This tube carries solution from the foot of a burette to the top of its head, and siphons the excess back.

- Datum: the burette's axis, at the seam under its measuring tube. Distances are outward, then up, in one upright plane behind the scale.
- Start: side tube 7 mm outside, 4.5 mm bore, ending at 13.5 and −6.4 mm, rising 15°.
- End: nozzle of the same section, on the axis at 685 mm, entered from above.
- Both ends are amber borosilicate glass.
- In the way: a foot 23 mm across up to 18 mm, tapering to 18 mm across by about 30 mm; a head 29 mm across near 660 mm; a crown at 679 mm.
- Keep within 40 mm of the axis and below 720 mm.
- Silver nitrate and iodine, shielded from light. 2,000 a year.

Climbing 13.5 mm from the axis all the way would run into the foot, whose radius is 11.5 mm. The riser first swings out, to about 29 mm from the axis, then returns to 13.5 mm and climbs beside the measuring tube. The gap there is 1 mm. It keeps the burette slim but has no bridge, so the burette must not be gripped here.

At 627 mm it steps out to 24 mm to pass the head. Two bends of 12 mm radius then form a half circle over the crown and bring it down onto the nozzle. That radius is 1.7 diameters, and using it at every bend needs only one setting.

The tube is amber borosilicate glass, 7 mm outside with a 1.25 mm wall, the same glass and section as both ends, so the seams fuse without a step and do not crack as they cool, as they would with soda-lime tubing. All bends lie in one plane, which lets it be bent flat and checked against a drawing.

CAD program (build123d, mm):

```python
"""Riser."""

from math import cos, radians, sin
from build123d import *

def step(start, length, angle):
    """The point that lies length from start, at an angle above the horizontal."""
    return start[0] + length * cos(radians(angle)), start[1] + length * sin(radians(angle))


THIN_D, THIN_WALL, THIN_BEND = 7, 1.25, 12  # outside diameter, wall and bend radius
ADAPTER_H = 82
RISER_ROOT_Z = 72
RISER_RISE = 15
RISER_STUB = 14
ZERO_Z = 601
NOZZLE_L = 84
RISER_OFFSET, LOOP_W, LOOP_Z, RISER_ROOT = 13.5, 2 * THIN_BEND, 698, (0, RISER_ROOT_Z - ADAPTER_H)
RISER_PATH = [step(RISER_ROOT, RISER_STUB, RISER_RISE), step(RISER_ROOT, 38, RISER_RISE), (RISER_OFFSET, 32), (RISER_OFFSET, 627),
              (LOOP_W, 660), (LOOP_W, LOOP_Z), (0, LOOP_Z), (0, ZERO_Z + NOZZLE_L)]
points = RISER_PATH
radius = THIN_BEND
d = THIN_D
wall = THIN_WALL

with BuildPart(mode=Mode.PRIVATE) as tube:
    with BuildLine(Plane.XZ) as path:
        FilletPolyline(*points, radius=radius)
    with BuildSketch(Plane(path.line @ 0, z_dir=path.line % 0)):
        Circle(d / 2)
        Circle(d / 2 - wall, mode=Mode.SUBTRACT)
    sweep(path=path.line)

result = tube.part
```
